On a pipetting robot, samples are dropped into a small cup and run off by gravity to an analyser. This part carries the cup above the deck and leads the liquid out.

Take the deck's top face and the cup's axis as datum. The cup's underside lies 64 mm up. It has a socket of 20 mm bore, 6 mm deep, with a 6.8 mm drain hole in the middle. It must pull off by hand for cleaning, yet not leak when in place. The deck is 6 mm thick and has a 4.5 mm hole on the axis, countersunk from below. The outlet is a push-in fitting with a 4 mm long M5 thread and a 10 mm hexagon; its axis is horizontal, 23 mm up, pointing to the rear.

Culture medium and 70 % alcohol will wet it. One per robot, 100 a year.

The stem is column, pipe and plug in one, so I turn it from a single bar of 303 stainless, which stands up to alcohol and, if rinsed, to medium.

A 36 mm foot, 3 mm thick, steadies it on the deck, and an M4 thread 11 mm deep takes a screw from below. The 28 mm body rises to a shoulder at 64 mm, where the cup rests. Above this a 19.9 mm spigot enters the socket. Its groove holds an O-ring of 1.5 mm cord in 1.25 mm of room, a squeeze of a sixth: it seals, and still lets the cup pull off.

A 6.8 mm bore continues the cup's drain down to 19 mm above the deck, which leaves 6.6 mm of solid metal over the screw hole's end. The M5 port meets this bore at 23 mm, with its lower edge about 2 mm above the bore's end, so a little liquid stays there and must be rinsed. A milled flat, 14 mm high, gives the fitting a square face to seal on.

CAD program (build123d, mm):

```python
"""Cup stem."""

from build123d import *

X = (1, 0, 0)
Y = (0, 1, 0)
Z = (0, 0, 1)
NZ = (0, 0, -1)
CUT = Mode.SUBTRACT


class Span:
    """A box given by its six faces."""

    def __init__(self, x0, x1, y0, y1, z0, z1):
        self.x0, self.x1, self.y0, self.y1, self.z0, self.z1 = x0, x1, y0, y1, z0, z1
        self.xm, self.ym, self.zm = (x0 + x1) / 2, (y0 + y1) / 2, (z0 + z1) / 2
        self.dx, self.dy, self.dz = x1 - x0, y1 - y0, z1 - z0

    def but(self, **faces):
        return Span(*(faces.get(k, getattr(self, k)) for k in ("x0", "x1", "y0", "y1", "z0", "z1")))


def row(middle, pitch, count):
    return [middle + (k - (count - 1) / 2) * pitch for k in range(count)]


def pair(middle, pitch):
    return row(middle, pitch, 2)


def aim(at, z, x=None):
    return Location(Plane(at, x_dir=x, z_dir=z))


JACK_THREAD = 2.84
PITCH = {2.5: 0.45, JACK_THREAD: 0.635, 3: 0.5, 4: 0.7, 5: 0.8, 6: 1, 8: 1.25, 16: 1}  # thread pitches, of which only M4's is used here
END_THREAD = 11  # depth of the M4 thread in the stem's underside
GLAND = 1.25
GROOVE = 2
DECK_TOP = 133
CUP_Z = 197
STEM_D = 28
STEM_FLAT = 12.5
STEM_FLAT_W = 14
STEM_FOOT_D, STEM_FOOT_H = 36, 3
CUP_SPIGOT = (20, 6)
STEM_BORE = 6.8
STEM_PORT_Z = 156


def plane(along, at):
    return {X: Plane.YZ.offset(at), Y: Plane.XZ.offset(-at), Z: Plane.XY.offset(at)}[along]


def prism(corners, along, lo, hi, mode=Mode.ADD):
    """Extrudes an outline; a corner's third number is its radius."""
    points = [c[:2] for c in corners]
    turning = sum(a[0] * b[1] - a[1] * b[0] for a, b in zip(points, points[1:] + points[:1]))
    with BuildSketch(plane(along, lo)) as outline:
        Polygon(*(points if turning > 0 else points[::-1]), align=None)
        for u, v, r in (c for c in corners if len(c) > 2 and c[2]):
            fillet(outline.vertices().sort_by_distance((u, v, 0))[0], r)
    extrude(outline.sketch, hi - lo, dir=along, mode=mode)


def block(s, r=0, along=Z, mode=Mode.ADD):
    """A box whose edges along one axis have the radius r."""
    u0, u1, v0, v1, lo, hi = {X: (s.y0, s.y1, s.z0, s.z1, s.x0, s.x1), Y: (s.x0, s.x1, s.z0, s.z1, s.y0, s.y1), Z: (s.x0, s.x1, s.y0, s.y1, s.z0, s.z1)}[along]
    prism([(u0, v0, r), (u1, v0, r), (u1, v1, r), (u0, v1, r)], along, lo, hi, mode)


def turned(profile, mode=Mode.ADD):
    """Revolves corners (r, z) about the z axis; a corner's third number is its radius."""
    with BuildSketch(Plane.XZ) as section:
        Polygon(*[c[:2] for c in profile], align=None)
        for u, v, r in (c for c in profile if len(c) > 2):
            fillet(section.vertices().sort_by_distance((u, v, 0))[0], r)
    revolve(section.sketch, Axis.Z, mode=mode)


def pegs(points, way, d, length, mode=Mode.ADD):
    with Locations(*[aim(p, way) for p in points]):
        Cylinder(d / 2, length, align=(Align.CENTER, Align.CENTER, Align.MIN), mode=mode)


def bore(points, way, d, depth):
    pegs(points, way, d, depth, CUT)


def thread(points, way, d, depth):
    """A blind tapped hole; its core is drilled two pitches further."""
    bore(points, way, d, depth)
    bore(points, way, round(d - PITCH[d], 1), depth + 2 * PITCH[d])


def ring_groove(d, z):
    """For an O-ring that seals in a bore of diameter d."""
    low, high = pair(z, GROOVE)
    turned([(d / 2 - GLAND, low), (d, low), (d, high), (d / 2 - GLAND, high)], CUT)


STEM_H = CUP_Z - DECK_TOP
SPIGOT_R, SPIGOT_RING_Z = CUP_SPIGOT[0] / 2 - 0.05, STEM_H + 2.5  # the cup is pushed over an O-ring, and pulls off for cleaning
STEM_PROFILE = [(STEM_FOOT_D / 2 - 0.5, 0), (STEM_FOOT_D / 2, 0.5), (STEM_FOOT_D / 2, STEM_FOOT_H), (STEM_D / 2, STEM_FOOT_H), (STEM_D / 2, STEM_H),
                (SPIGOT_R, STEM_H), (SPIGOT_R, STEM_H + CUP_SPIGOT[1] - 1), (SPIGOT_R - 0.5, STEM_H + CUP_SPIGOT[1] - 0.2)]

top = STEM_PROFILE[-1][1]
with BuildPart() as p:
    turned([(0, 0), *STEM_PROFILE, (0, top)])
    ring_groove(CUP_SPIGOT[0], SPIGOT_RING_Z)
    bore([(0, 0, top)], NZ, STEM_BORE, top - (STEM_PORT_Z - DECK_TOP) + 4)
    thread([(0, 0, 0)], Z, 4, END_THREAD)
    block(Span(-STEM_D, -STEM_FLAT, -STEM_D, STEM_D, *pair(STEM_PORT_Z - DECK_TOP, STEM_FLAT_W)), mode=CUT)  # for the drain fitting
    bore([(-STEM_FLAT, 0, STEM_PORT_Z - DECK_TOP)], X, 4.2, STEM_FLAT)
    bore([(-STEM_FLAT, 0, STEM_PORT_Z - DECK_TOP)], X, 5, 6)

result = p.part
```
